This plate is the moving table of a six-legged motion platform. It carries a 100 kg payload on top and six leg joints underneath.

- Payload frames centre in a round 290 mm opening and need a flat face. They may share the joints' fixing holes.
- Joints sit in pairs at three corners, 120° apart. From the plate's centre, each foot's middle is 200 mm out along the corner's radius and 50 mm to one side.
- Each foot is 92 mm across by 68 mm along the radius. It has four M6 clearance holes on 75 × 55 mm, and a round hole and a slot, 75 mm apart across its middle and 7 mm deep. These slip over two 4 × 10 mm dowels, which are pressed 3.5 mm into the plate.
- The leg's force acts 73 mm outward of the foot's middle: 770 N in use, 4.07 kN on one joint at worst.
- Plate and joints are lifted by hand, so mass counts.
- Indoor use; 60 a year.

A flat ring with joints bolted beneath it suits laser-cut plate. One joint at 4.07 kN applies 4,070 × 73 = 297 N m, and half goes each way round the ring. The narrowest band is 83 mm, at the middle of a side, 60° round from the corner. Its bending there is 148,500 × sin 60° / (83 × 6.35² / 6) = 231 MPa, about 260 with the twist. S235 yields at 235, so I take S355.

The outline is a triangle with corners rounded to R156, which covers all six feet. The 24 M6 holes are tapped right through, so longer screws from below can also hold the payload with nuts. They are drilled in a jig, since their places must match the feet. The dowel holes are blind, 3.5 mm deep from below, and leave the payload face unbroken there. Cut edges are broken by 0.5 mm for handling.

The part in build123d (millimetres):

```python
"""Top plate. A payload centres in the opening. It is held by nuts on longer foot screws, which are put in one at a time."""

from math import cos, radians, sin
from build123d import *

DOWEL_GRIP = 0.02
EDGE_BREAK = 0.5  # on the plate's cut edges
BASE_CORNERS, TOP_CORNERS = (210, 330, 90), (150, 270, 30)
BASE_T = 7.94  # stock plate for 8
TOP_T = 6.35  # stock plate for 6
TOP_SIDE, TOP_CORNER_R, TOP_OPENING = 228, 156, 290
TOP_HOLE_BREAK = 0.3  # at the tapped holes' mouths in the payload face
LOWER_OUT, LOWER_APART, LOWER_Z, LOWER_RISE = 313, 130, BASE_T + 60, 10
UPPER_OUT, UPPER_APART, UPPER_Z = 273, 100, 435
BARREL_FROM = 39
BARREL_TO = 107
BARREL_MID = (BARREL_FROM + BARREL_TO) / 2
AXIS_HEIGHT = 35
FOOT_ACROSS = 75
FOOT_ALONG = 55
FOOT_SCREWS = [(x * FOOT_ACROSS / 2, BARREL_MID + z * FOOT_ALONG / 2) for z in (-1, 1) for x in (-1, 1)]
FOOT_DOWELS = [(x * FOOT_ACROSS / 2, BARREL_MID) for x in (-1, 1)]
DOWEL_D = 4
DOWEL_IN = 3.5
WEDGE_OUT = BARREL_MID * cos(radians(LOWER_RISE)) - AXIS_HEIGHT * sin(radians(LOWER_RISE))
BOX_Z = 33
BOX_H = 43
LID_Z, LID_T = BOX_Z + BOX_H, 9
BLOCK_Z = LID_Z + LID_T
TEETH = 28
BELT_PITCH = 5
BELT_L = 295
MOTOR_X = (BELT_L - TEETH * BELT_PITCH) / 2
DOWN = (Align.CENTER, Align.CENTER, Align.MAX)


def corner_place(corner, out, aside, z):
    """A point given outward along a corner's radius and square to it."""
    return Vector(out, aside, z).rotate(Axis.Z, corner)


def axes(origin, z, y):
    return Plane(origin=origin, x_dir=y.cross(z), z_dir=z).location


class Leg:
    """The places of one leg's links. side -1 reaches for the top corner clockwise of its own, +1 for the other."""

    def __init__(self, number, corner, side):
        self.number, self.corner, self.side = number, corner, side
        self.lower = corner_place(corner, LOWER_OUT, side * LOWER_APART / 2, LOWER_Z)
        self.upper = corner_place(corner + 60 * side, UPPER_OUT, -side * UPPER_APART / 2, UPPER_Z)
        self.length, self.along = (self.upper - self.lower).length, (self.upper - self.lower).normalized()
        self.lower_barrel = corner_place(corner, cos(radians(LOWER_RISE)), 0, -sin(radians(LOWER_RISE)))
        self.upper_barrel = corner_place(corner + 60 * side, -1, 0, 0)
        self.lower_pin = self.lower_barrel.cross(self.along).normalized()
        self.upper_pin = self.upper_barrel.cross(self.along).normalized() * side
        self.wedge = Location(corner_place(corner, LOWER_OUT + WEDGE_OUT, side * LOWER_APART / 2, BASE_T), (0, 0, corner + 90))
        self.lower_housing = axes(self.lower, self.lower_barrel, corner_place(corner, sin(radians(LOWER_RISE)), 0, cos(radians(LOWER_RISE))))
        self.lower_shaft = axes(self.lower, self.lower_barrel, self.lower_pin)
        self.cylinder = axes(self.lower, self.along, self.lower_pin)
        self.motor = self.cylinder * Pos(MOTOR_X, 0, BLOCK_Z)
        self.rod = axes(self.lower, self.along, self.upper_pin)
        self.fork = axes(self.upper, self.along, self.upper_pin)
        self.upper_shaft = axes(self.upper, self.upper_barrel, self.upper_pin)
        self.upper_housing = axes(self.upper, self.upper_barrel, Vector(0, 0, -1))


LEGS = [Leg(2 * i + k + 1, corner, side) for i, corner in enumerate(BASE_CORNERS) for k, side in enumerate((-1, 1))]


def at(place, x=0, y=0, z=0):
    return tuple((place * Pos(x, y, z)).position)


TOP_SCREWS = [at(leg.upper_housing, x, 0, z)[:2] for leg in LEGS for x, z in FOOT_SCREWS]
TOP_DOWELS = [at(leg.upper_housing, x, 0, z)[:2] for leg in LEGS for x, z in FOOT_DOWELS]


def sink(d, depth, lead_in=0):
    """A flat-bottomed hole into -z at the current locations."""
    Cylinder(d / 2, depth, align=DOWN, mode=Mode.SUBTRACT)
    if lead_in:
        Cone(d / 2, d / 2 + lead_in, lead_in, align=DOWN, mode=Mode.SUBTRACT)


def beneath(z, points=((0, 0),)):
    return [Pos(x, y, z) * Rot(180, 0, 0) for x, y in points]


def above(z, points=((0, 0),)):
    return [Pos(x, y, z) for x, y in points]


def top_outline():
    with BuildSketch(mode=Mode.PRIVATE) as plate:
        RegularPolygon(TOP_SIDE, 3, major_radius=False, rotation=TOP_CORNERS[0])
        fillet(plate.vertices(), TOP_CORNER_R)
        Circle(TOP_OPENING / 2, mode=Mode.SUBTRACT)
    return plate.sketch


with BuildPart() as top:
    extrude(top_outline(), TOP_T, dir=(0, 0, 1))
    chamfer(top.faces().filter_by(Axis.Z).edges(), EDGE_BREAK)
    with Locations(*above(TOP_T, TOP_SCREWS)):
        sink(6, TOP_T, TOP_HOLE_BREAK)
    with Locations(*beneath(0, TOP_DOWELS)):
        sink(DOWEL_D - DOWEL_GRIP, DOWEL_IN)

result = top.part
```
